A card reader stands in an open-topped holder behind the stick of a guide cane, and it needs a lid that keeps it in and can be taken off to change it. Take the stick's axis as x = y = 0 and the holder's top as z = 0, with x forward. The reader is a 12 × 74 mm block from x -26.1 to -14.1 and y 4.3 to 78.3, and it stands 7 mm above the holder. A 2.3 mm pilot hole for a 2.9 × 13 mm tapping screw goes 12 mm down at (-20, 0). The stick's tube has a radius of 9.5 mm. The lid must seat on the holder, never on the reader, whose height varies by a few tenths. It sees knocks and daily handling; make three a year.

Seating on the holder is the main demand, so the lid is a block with a pocket that is deeper than the reader is proud: 7.6 mm against 7. The 0.6 mm left over takes up the scatter of reader and print. Sideways the pocket has 0.3 mm round the reader, so the lid also steadies its top.

I print it in PA12 powder. Three lids don't pay for a mould, and the pocket needs no supports.

The lid is 14 mm high, with 6.4 mm above the pocket and outer walls of at least 3.5 mm, enough for knocks. Its front face stays 0.6 mm clear of the tube. One screw at (-20, 0) holds it. The head sits in a 6 mm counterbore, 5 mm above the seat, so 8 mm of thread reach into the holder. Upright edges are rounded by 2 mm and the top is chamfered by 1 mm for the hand.

CAD program (FreeCAD, mm):

```python
"""Holder cap."""

import FreeCAD as App
import Part
from FreeCAD import Vector

GRID_HOLE = 3.2
HOLDER_H = 92
HOLDER_BACK = -11.3
HOLDER_WALL = 2.5
READER_SIZE, READER_Y, CAP_H = (12, 74, 96), 4.3, 14
READER_X0 = HOLDER_BACK - HOLDER_WALL - 0.3 - READER_SIZE[0]
CAP_SCREW = (-20, 0)
CAP_ROOM = 0.6  # over the card reader, so that the cap seats on the holder


def block(x0, x1, y0, y1, z0, z1):
    return Part.makeBox(x1 - x0, y1 - y0, z1 - z0, Vector(x0, y0, z0))


def hole(d, start, length):
    return Part.makeCylinder(d / 2, length, Vector(*start))


HOLDER_FRONT, HOLDER_LEFT = READER_X0 - 0.3 - 2, READER_Y + READER_SIZE[1] + 0.3
CAP_SEAT = 5

cap = block(HOLDER_FRONT - 1.5, HOLDER_BACK + 1.2, -14, HOLDER_LEFT + 4, 0, CAP_H)
cap = cap.makeFillet(2, [e for e in cap.Edges if e.BoundBox.ZLength > CAP_H / 2])
cap = cap.makeChamfer(1, [e for e in cap.Edges if e.CenterOfMass.z > CAP_H - 0.01])
cap = cap.cut(block(READER_X0 - 0.3, HOLDER_BACK - HOLDER_WALL, READER_Y - 0.3, HOLDER_LEFT, 0, READER_SIZE[2] + 3 - HOLDER_H + CAP_ROOM))
cap = cap.cut(hole(GRID_HOLE, (*CAP_SCREW, 0), CAP_H))
cap = cap.cut(hole(6, (*CAP_SCREW, CAP_SEAT), CAP_H))

result = cap
Part.show(result)
```
